- Job: the middle level of a service robot's chassis. It joins two tiers of pillars, holds the upper ends of the wheel suspension's posts and carries the power electronics.
- Datum: centre of the deck; x sideways, y rearward, mm.
- Pillars, M8 studs through the deck: (±115, ±112).
- Suspension posts, 12 diameter, M6 tapped ends: (±152, ±62). Each can push up with 185 N.
- Two motor drivers, M4 screws at (±88, −67) and (±88, 19). Converter, M4 at (0, −57) and (0, 13). Mounting rail, M4 at (±108, 70).
- Three cable grommets for 40 mm holes, near the front edge, clear of the drivers.
- Battery poles below, at (±76, 132), must stay reachable from above.
- Shells are lowered past it: stay within x ±185, y ±150.
- Indoors, occasional damp. 200 a year.

The posts set the thickness. Each pushes up 62 mm from its nearest pillar. Taken over a 60 mm strip of 4 mm sheet, that is 185 × 62 / 160 = 72 MPa, comfortable for S235. Steel of 4 mm also takes M4 threads directly, so the electronics need no nuts underneath.

The blank is laser-cut and flat, 336 × 256 mm. Its corners are cut off between the posts and the pillars, where nothing is mounted, and rounded to 15 mm. The rear edge stops at y = 128, just ahead of the battery poles at 132, so a key still reaches their screws.

Pillar holes are 9 mm. Post holes are 6.6 mm, so each post can settle where its bearings put it before its screw is tightened. The grommet holes stand in a row at y = −100, 62 mm apart, which leaves 22 mm of steel between them and 8 mm to the front edge. Powder coating protects the deck from damp.

The part in CadQuery (millimetres):

```python
"""Middle deck."""

import cadquery as cq

PLATE_T = 4
PILLARS = [(x, y) for x in (-115, 115) for y in (-112, 112)]
GROMMET_HOLE = 40
MIDDLE_GROMMETS = [(0, -100), (62, -100), (-62, -100)]
SHELF_END = 168
GUIDE_X = 152
GUIDE_Y = 62
GUIDES = [(s * GUIDE_X, y) for s in (1, -1) for y in (-GUIDE_Y, GUIDE_Y)]
RAIL_Y, RAIL_L = 70, 230  # EN 60715 rail
DRIVER = (62, 76, 30)
DRIVER_AT = (88, -24)
CONVERTER = (56, 60, 26)
CONVERTER_AT = (0, -22)
CLEAR = {3: 3.4, 4: 4.5, 5: 5.5, 6: 6.6, 8: 9}


def ears(at, size):
    """The two screws of a boxed unit that stands at that place."""
    return [(at[0], at[1] + s * (size[1] / 2 + 5)) for s in (-1, 1)]


DRIVERS = [(s * DRIVER_AT[0], DRIVER_AT[1]) for s in (1, -1)]
DECK_SCREWS = [p for at in DRIVERS for p in ears(at, DRIVER)] + ears(CONVERTER_AT, CONVERTER)
RAIL_SCREWS = [(s * (RAIL_L / 2 - 7), RAIL_Y) for s in (-1, 1)]

result = (
    cq.Workplane("XY")
    .polyline([(s * x, s * y) for s in (1, -1) for x, y in ((SHELF_END, -80), (SHELF_END, 80), (128, 128), (-128, 128))])
    .close()
    .extrude(PLATE_T)
    .edges("|Z")
    .fillet(15)
    .faces(">Z")
    .workplane(origin=(0, 0, 0))
    .pushPoints(PILLARS)
    .hole(CLEAR[8])
    .pushPoints(GUIDES)
    .hole(CLEAR[6])
    .pushPoints(DECK_SCREWS + RAIL_SCREWS)
    .hole(4)
    .pushPoints(MIDDLE_GROMMETS)
    .hole(GROMMET_HOLE)
)
```
